- Holds the roller that tightens the track-drive belt of a small tracked tiller, and lets a fitter reset it.
- Datum: the flywheel's axis; forward and up are positive.
- The roller's axle must be clampable anywhere on an upright line 230 mm forward, from 20 to 120 mm up. It has a 21 mm shoulder and an M8 thread.
- The post stands on the outer face of a frame rail, which reaches from 202 to 139 mm below the datum.
- A gearbox hanger occupies the same face from 216 mm forward.
- The flywheel is 400 mm across. The roller's end bolt, with an 18 mm washer, comes almost level with its face and must stay outside its rim.
- The belt pushes the roller up with about 500 N, 27 mm inboard of the rail's face.
- Dust, vibration, 300 a year.

The foot and the roller cannot stand on one upright line. The hanger keeps the 44 mm wide foot back at 185 mm forward, 9 mm clear. An axle straight above it would be only 186 mm from the flywheel's axis at the low end, inside the 200 mm rim. So the post rises from the rail and then leans forward to 230 mm.

It is one laser-cut piece of 8 mm S235. The foot laps the rail by 58 mm for welding.

A 9 mm slot gives the M8 bolt its 100 mm of adjustment. The belt's push acts 31 mm from the middle of the plate. Across the slot, 35 mm of width remains, so the bending stress is 500 x 31 / 373 = 42 N/mm².

The round head follows the slot's ends and leaves 17.5 mm of steel beside them.

The model, in FreeCAD:

```python
"""Tensioner post. Leans forward, so that the roller's end bolt clears the flywheel all along the slot.

X is forward, Y up and Z inboard; the face at Z = 8 lies on the rail. The origin is 230 mm forward of the flywheel's axis and 69 mm above it.
The constants for places count from the machine's own zero, where the flywheel's axis is at (720, 450).
"""

import math
import FreeCAD as App
import Part
from FreeCAD import Vector


def polar(radius, angle, centre=(0, 0)):
    return Vector(centre[0] + radius * math.cos(math.radians(angle)), centre[1] + radius * math.sin(math.radians(angle)), 0)


def bearing_to(a, b):
    return math.degrees(math.atan2(b[1] - a[1], b[0] - a[0]))


def seen_from(origin, point):
    return point[0] - origin[0], point[1] - origin[1]


CLEAR = {6: 6.6, 8: 9, 10: 11, 12: 13.5, 14: 15.5, 16: 17.5}
BEAM_H = 50
BEAM_Z = 148
CROSS_H = 50
CROSS_Z = BEAM_Z + BEAM_H
RAIL_H = 63
RAIL_Z = CROSS_Z + CROSS_H
RAIL_TOP = RAIL_Z + RAIL_H
TENSIONER = (950, 519)
TENSIONER_SLOT = (470, 570)
TENSIONER_FOOT = 905
POST_T = 8


def wraps(circles):
    """For each circle (x, y, r), taken anticlockwise: the angle at which a band meets it and how far it wraps."""
    leave = [bearing_to(a, b) - math.degrees(math.acos((a[2] - b[2]) / math.dist(a[:2], b[:2]))) for a, b in zip(circles, circles[1:] + circles[:1])]
    return [(start, (end - start) % 360) for start, end in zip(leave[-1:] + leave, leave)]


def band_edges(circles):
    arcs = [[polar(c[2], start + part * sweep, c) for part in (0, 0.5, 1)] for c, (start, sweep) in zip(circles, wraps(circles))]
    edges = []
    for arc, following in zip(arcs, arcs[1:] + arcs[:1]):
        if arc[0].distanceToPoint(arc[1]) > 1e-3:
            edges.append(Part.Arc(*arc).toShape())
        edges.append(Part.LineSegment(arc[2], following[0]).toShape())
    return edges


def band(circles):
    """The face inside a band drawn tight round circles."""
    return Part.Face(Part.Wire(band_edges(circles)))


low, high = (z - TENSIONER[1] for z in TENSIONER_SLOT)
(y, knee), half = seen_from(TENSIONER, (TENSIONER_FOOT, RAIL_TOP)), 22
bottom = RAIL_Z + 5 - TENSIONER[1]
up = Vector(0, 0, POST_T)

foot = Part.makeBox(2 * half, knee - bottom, POST_T, Vector(y - half, bottom, 0))
post = band([(y - half, knee, 0), (y + half, knee, 0), (0, low, half), (0, high, half)]).extrude(up)
slot = band([(0, low, CLEAR[8] / 2), (0, high, CLEAR[8] / 2)]).extrude(up)

result = foot.fuse(post).cut(slot).removeSplitter()
Part.show(result)
```
